A rocking wheel arm on a robot truck is pressed down at its tail by a coil spring. This part holds the spring's upper end. It is fitted last, pushed down against the spring. Datum: the outer face of the frame rail, the top of the base plate, and the spring's axis lengthwise.

- The rail has two M6 threads at height 66, 26 either side of the axis. A pad welded on top carries its face on, flat, up to 90.
- The spring is 33 across, stands 28 out from the rail and ends at height 124.
- A post inside the spring, with a rubber stop under it, hangs from the part by an M5 screw on the same axis.
- The spring pushes up with 124 to 240 N. If the front castor hangs over a gap, the arm hits the stop, and the total reaches 950 N.
- An electronics tray lies above, at 140.
- 400 a year, two per robot.

The load comes from below and the threads are in an upright face, so an angle does the job: one bend, two screws from the side, and it can go on after the arm and spring. I laser-cut it from 5 mm S235, bend it once and zinc plate it.

The top leg reaches 47 out. The spring covers 11.5 to 44.5, so it sits wholly on the flat, 1.5 beyond the end of the 5 mm inside radius. The top face is at 129, under the tray with room for a screw head.

The width is 72, which puts 10 mm of metal outside each screw's centre. At 950 N the upright leg bends with 950 x 25.5 = 24 N m. Its modulus is 72 x 5² / 6 = 300 mm³, so it sees 81 MPa. The leg leans on the pad's top edge, 24 above the screws, which then pull with about 1.1 kN between them.

CAD program (CadQuery, mm):

```python
"""Stop bracket. Pressed down on the spring and screwed to the rail once the rocker is in; it carries the spring's post and the upper rubber stop.

x = 0 is the rail's outer face and y = 0 the spring's axis. z counts from the ground, 30 below the top of the base plate.
"""

import cadquery as cq

FREE = {3: 3.4, 4: 4.5, 5: 5.5, 6: 6.6, 8: 9, 10: 11}
FRAME_T = 5
RAIL_X = 149
WHEEL_D = 160
AXLE_Z = WHEEL_D / 2
ARM_X = 176
ARM_T = 12
BUFFER_X = ARM_X + ARM_T / 2
SPRING_FITTED = 65
SEAT_T = 3
STOP_BRACKET_W, STOP_BRACKET_REACH, STOP_BRACKET_Z, STOP_BRACKET_BOLTS = 72, 47, 86, [(-26, 96), (26, 96)]
TAIL_HIGH = 6
SPRING_Z = AXLE_Z + TAIL_HIGH + SEAT_T
SPRING_TOP = SPRING_Z + SPRING_FITTED
BEND_R = FRAME_T  # inside radius
SPRING_POST_SCREW = (BUFFER_X - RAIL_X - FRAME_T, 0)

# The bent sheet
bracket = (
    cq.Workplane("XZ")
    .moveTo(STOP_BRACKET_REACH, SPRING_TOP + FRAME_T)
    .lineTo(FRAME_T + BEND_R, SPRING_TOP + FRAME_T)
    .tangentArcPoint((0, SPRING_TOP - BEND_R), relative=False)
    .lineTo(0, STOP_BRACKET_Z)
    .lineTo(FRAME_T, STOP_BRACKET_Z)
    .lineTo(FRAME_T, SPRING_TOP - BEND_R)
    .tangentArcPoint((FRAME_T + BEND_R, SPRING_TOP), relative=False)
    .lineTo(STOP_BRACKET_REACH, SPRING_TOP)
    .close()
    .extrude(STOP_BRACKET_W / 2, both=True)
)

# Screws to the rail
bracket = (
    bracket.copyWorkplane(cq.Workplane("YZ", origin=(FRAME_T, 0, 0)))
    .pushPoints(STOP_BRACKET_BOLTS)
    .hole(FREE[6], FRAME_T)
)

# Screw of the spring's post
bracket = (
    bracket.copyWorkplane(cq.Workplane("XY", origin=(0, 0, SPRING_TOP + FRAME_T)))
    .pushPoints([SPRING_POST_SCREW])
    .hole(FREE[5], FRAME_T)
)

result = bracket
```
